Each leg joint of a small walking robot needs a holder that ties its servo to the link before it. Twelve are needed a year, all alike.

Datum: the output axis, with Z towards the output from the lugs' bearing face, and X away from the joining face.

- Servo: case 22.8 x 12.2 mm, its middle at X = -5.3, its top at Z = 4.3. Lug holes for M2 x 6 screws at X = -19.2 and 8.6; lugs 2.5 mm thick. A gear tower 11.6 mm across, and a 5.6 mm cover at X = -6.64, rise to Z = 8.3 and must not be touched.
- A separate ring, 3.5 mm long, fills the gap to the moving arm at Z = 9.3 with 0.5 mm play.
- Joining face at X = -23: 2 mm dowels at Y = 0, Z = 10.3 and 18.3. Two M2 screws on the 8 mm square round them: both at Z = 10.3 on hips, both on one side, left or right, on knees.

A snag tilts the servo with 700 N mm about X.

The ring and the arm fix the front face at Z = 5.3, so there are 5.3 mm between it and the lugs. That is too thick for bent sheet but suits 6 mm aluminium angle, milled on both sides. 6061-T6 holds the small threads.

- The servo's top stands in a nest of 23.3 x 12.7 mm. At 16 mm width this leaves rails of 1.65 mm.
- Two pads carry the lugs over their full 12.2 mm width. The snag then pulls about 700 / 6.1 / 2 = 57 N on each lug screw.
- Those screws enter 3.5 mm into blind threads 4.1 mm deep, so the front stays closed. The tap holes are 4.8 mm deep and must be finished with flat bottoms: the point of a 118° drill would go 0.48 mm deeper and leave only 0.02 mm.
- A keyhole clears tower and cover by 0.3 mm a side.
- The flange is 3 mm thick. All four screw holes are drilled, because hips and left and right knees use different pairs.
- Dowel holes are 2.02 mm, an easy fit, so the bracket lifts off by hand.

The part in FreeCAD (millimetres):

```python
"""Servo bracket. Its z = 0 is the back of the 3 mm plate between the pads, so its z is the brief's Z less 2.3; X and Y are the brief's."""

import FreeCAD as App
import Part
from FreeCAD import Vector

BRACKET_L = 23  # from the axis to the outer face of the bracket's flange
BRACKET_W = 16  # leaves a rail of 1.65 on each side of the stock servo
WALL = 3
FLANGE = 20
LEAD_IN = 0.3
BRACKET_END, BRACKET_CORNER = 11, 3
PATTERN = 8
BRACKET_PATTERN_Z = 12
M2, M2_PITCH, M2_CLEAR = 2, 0.4, 2.2
DOWEL_EASY = 2.02
PAD_H, PAD_GAP = 2.3, 19  # two pads carry the stock servo's lugs over their whole width, and keep its top behind the bracket's face
SERVO_L = 22.8
SERVO_W = 12.2
SERVO_END = 6.1  # from the axis to the nearer end of the case
SERVO_MID = SERVO_END - SERVO_L / 2
SERVO_UP = 6.8
LUG_T = 2.5
LUG_PITCH = 27.8
LUG_HOLES = [(SERVO_MID + side * LUG_PITCH / 2, 0) for side in (-1, 1)]
TOWER_D = 11.6
GEAR_COVER_D = 5.6
GEAR_COVER_X = -6.64
LUG_Z = -PAD_H - LUG_T  # the servo's heights, from the plate's back
CASE_TOP = LUG_Z + SERVO_UP
NEST_PLAY, NEST_CORNER, NEST_DEPTH = 0.25, 1.1, CASE_TOP + 0.2  # pocket for the servo's top
NEST_L, NEST_W = SERVO_L + 2 * NEST_PLAY, SERVO_W + 2 * NEST_PLAY
TOWER_PLAY = 0.3  # a side: tower and gear cover pass through the bracket without touching it
KEYHOLE_D, KEYHOLE_SLOT = TOWER_D + 2 * TOWER_PLAY, GEAR_COVER_D + 2 * TOWER_PLAY
LUG_THREAD = 4.1
LUG_DRILLED = 4.8


def flange_holes(middle):
    """The square of four holes in a flange, as (y, z)."""
    return [(y, middle + z) for z in (-PATTERN / 2, PATTERN / 2) for y in (-PATTERN / 2, PATTERN / 2)]


def dowel_holes(middle):
    """The bracket's two dowel holes, between its screw holes, as (y, z)."""
    return [(0, middle + z) for z in (-PATTERN / 2, PATTERN / 2)]


def servo_plate(wall, height):
    """An angle whose long leg takes a servo from behind: a nest for its top, a keyhole for its gear tower, and two pads with threads for its lugs."""
    corner = Vector(-BRACKET_L, -BRACKET_W / 2, -PAD_H)
    plate = Part.makeBox(BRACKET_L + BRACKET_END, BRACKET_W, PAD_H + WALL, corner)
    plate = plate.fuse(Part.makeBox(wall, BRACKET_W, PAD_H + height, corner)).removeSplitter()
    end_edges = [
        e for e in plate.Edges
        if e.CenterOfMass.x > BRACKET_END - 0.01 and abs(e.CenterOfMass.y) > BRACKET_W / 2 - 0.01
    ]
    plate = plate.makeFillet(BRACKET_CORNER, end_edges)

    nest = Part.makeBox(NEST_L, NEST_W, PAD_H + NEST_DEPTH, Vector(SERVO_MID - NEST_L / 2, -NEST_W / 2, -PAD_H))
    upright = [e for e in nest.Edges if abs(e.Vertexes[0].Z - e.Vertexes[1].Z) > 0.01]
    plate = plate.cut(nest.makeFillet(NEST_CORNER, upright))
    nest_rim = [
        e for e in plate.Edges
        if abs(e.CenterOfMass.z + PAD_H) < 0.01
        and abs(e.CenterOfMass.x - SERVO_MID) < NEST_L / 2 + 0.01
        and abs(e.CenterOfMass.y) < NEST_W / 2 + 0.01
    ]
    plate = plate.makeChamfer(LEAD_IN, nest_rim)

    plate = plate.cut(Part.makeBox(PAD_GAP, BRACKET_W, PAD_H, Vector(SERVO_MID - PAD_GAP / 2, -BRACKET_W / 2, -PAD_H)))

    keyhole = Part.makeCylinder(KEYHOLE_D / 2, WALL).multiFuse([
        Part.makeBox(-GEAR_COVER_X, KEYHOLE_SLOT, WALL, Vector(GEAR_COVER_X, -KEYHOLE_SLOT / 2, 0)),
        Part.makeCylinder(KEYHOLE_SLOT / 2, WALL, Vector(GEAR_COVER_X, 0, 0)),
    ]).removeSplitter()
    plate = plate.cut(keyhole)

    for x, y in LUG_HOLES:
        plate = plate.cut(Part.makeCylinder(M2 / 2, LUG_THREAD, Vector(x, y, -PAD_H)))
        plate = plate.cut(Part.makeCylinder((M2 - M2_PITCH) / 2, LUG_DRILLED, Vector(x, y, -PAD_H)))
    return plate.removeSplitter()


def dowel_hole(diameter, base, axis):
    """A reamed hole through a wall, with its lead-in at the base."""
    hole = Part.makeCylinder(diameter / 2, WALL, base, axis)
    return hole.fuse(Part.makeCone(diameter / 2 + LEAD_IN, diameter / 2, LEAD_IN, base, axis))


bracket = servo_plate(WALL, FLANGE)
for y, z in flange_holes(BRACKET_PATTERN_Z):
    bracket = bracket.cut(Part.makeCylinder(M2_CLEAR / 2, WALL, Vector(-BRACKET_L, y, z), Vector(1, 0, 0)))
for y, z in dowel_holes(BRACKET_PATTERN_Z):
    bracket = bracket.cut(dowel_hole(DOWEL_EASY, Vector(-BRACKET_L, y, z), Vector(1, 0, 0)))

result = bracket.removeSplitter()
Part.show(result)
```
